When a breaker's contacts part under load, the arc has to leave the fixed arcing tip and climb into a stack of splitter plates. Design the conductor that leads it there.

Datum: top of the copper contact block, at its rear edge. Sizes run forward and up.

- Fixing: two M4 threads in the block's top, 6 mm to each side of the middle, 8 mm forward.
- The block ends 16 mm forward. The arcing tip's face is at 19 mm, just below the block's top; the moving tip stays below it too.
- First splitter plate: rear face 42 mm forward, from 26 to 104 mm up. The plates stand with gaps of 5 mm.
- Rear wall of the chute: 31 mm forward, from 12 mm up.
- Insulating liners: 25 mm to each side.
- Duty: up to 50 kA, only while the arc burns; hot gas.
- Three a breaker, 4,500 a year.

The runner carries current only while an arc burns, so it can be steel, which melts at a higher temperature than copper. It is 2 mm DC01 strip, laser cut, bent twice and nickel plated against rust.

- **Foot.** It lies on the block under two M4 screws, in 4.5 mm holes, and reaches 28 mm forward. That is 9 mm past the arcing tip's face, so the arc finds metal directly above it.
- **Slope.** Two bends of less than 50 degrees each turn the foot into the upright. A square corner could hold the arc's root.
- **Upright.** Its front face stands 36 mm forward, 6 mm from the first splitter, close to the stack's own gaps of 5 mm. Behind it, 3 mm stay free to the chute's wall.
- **Height, 83 mm.** It runs beside the splitters for 57 mm, so the arc is drawn well into the stack.
- **Width, 28 mm.** It leaves 11 mm to the liner on each side.

CAD program (build123d, mm):

```python
"""Arc runner, in the breaker's coordinates: x across, y forward, z up. The brief's datum lies at y = 160, z = 262."""

import math
from build123d import *

def polar(centre, radius, angle):
    return (centre[0] + radius * math.cos(math.radians(angle)), centre[1] + radius * math.sin(math.radians(angle)))


def heading(a, b):
    return math.degrees(math.atan2(b[1] - a[1], b[0] - a[0]))


def grid(us, vs):
    return [(u, v) for u in us for v in vs]


def both(size):
    return (-size, size)


THIN = 2
LOWER_Z, UPPER_Z = ROWS = (86, 226)
CONTACT_BLOCK_Z = (-12, 36)
RUNNER_SCREWS = grid(both(6), [168])
CUT = Mode.SUBTRACT
X, Y, Z = Vector(1, 0, 0), Vector(0, 1, 0), Vector(0, 0, 1)
AXES = {"x": X, "y": Y, "z": Z}
VIEWS = {"x": Plane.YZ, "y": Plane.XZ, "z": Plane.XY}


def view(axis, level):
    """The sketch plane square to an axis."""
    return Plane(AXES[axis] * level, VIEWS[axis].x_dir, VIEWS[axis].z_dir)


def outline(*corners):
    """A polygon; a third number rounds that corner."""
    if sum(a[0] * b[1] - a[1] * b[0] for a, b in zip(corners, corners[1:] + corners[:1])) < 0:
        corners = corners[::-1]
    with BuildSketch() as sketch:
        Polygon(*[c[:2] for c in corners], align=None)
        for radius in sorted({c[2] for c in corners if len(c) > 2}):
            fillet([sketch.vertices().sort_by_distance((*c[:2], 0))[0] for c in corners if c[2:] == (radius,)], radius)
    return sketch.sketch


def discs(points, d):
    with BuildSketch() as sketch:
        with Locations(*points):
            Circle(d / 2)
    return sketch.sketch


def folded(t, *path, radius=None):
    """The section of a sheet bent along its middle line; the inside radius is one thickness unless given."""
    radius = radius or t
    ways = [heading(a, b) for a, b in zip(path, path[1:])]
    sides = {1: [], -1: []}
    for point, before, after in zip(path, ways[:1] + ways, ways + ways[-1:]):
        turn = (after - before + 180) % 360 - 180
        for side, corners in sides.items():
            corner = polar(point, t / 2 / math.cos(math.radians(turn / 2)), before + turn / 2 + side * 90)
            corners.append((*corner, radius if turn * side > 0 else radius + t) if turn else corner)
    return outline(*sides[-1], *sides[1][::-1])


def prism(axis, start, end, sketch, mode=Mode.ADD):
    extrude(view(axis, min(start, end)) * sketch, abs(end - start), dir=AXES[axis], mode=mode)


def holes(axis, start, end, points, d):
    prism(axis, start, end, discs(points, d), CUT)


seat = UPPER_Z + CONTACT_BLOCK_Z[1]
with BuildPart() as part:
    prism("x", *both(14), folded(THIN, (162, seat + 1), (188, seat + 1), (195, seat + 9), (195, 345)))
    holes("z", seat, seat + THIN, RUNNER_SCREWS, 4.5)

result = part.part
```
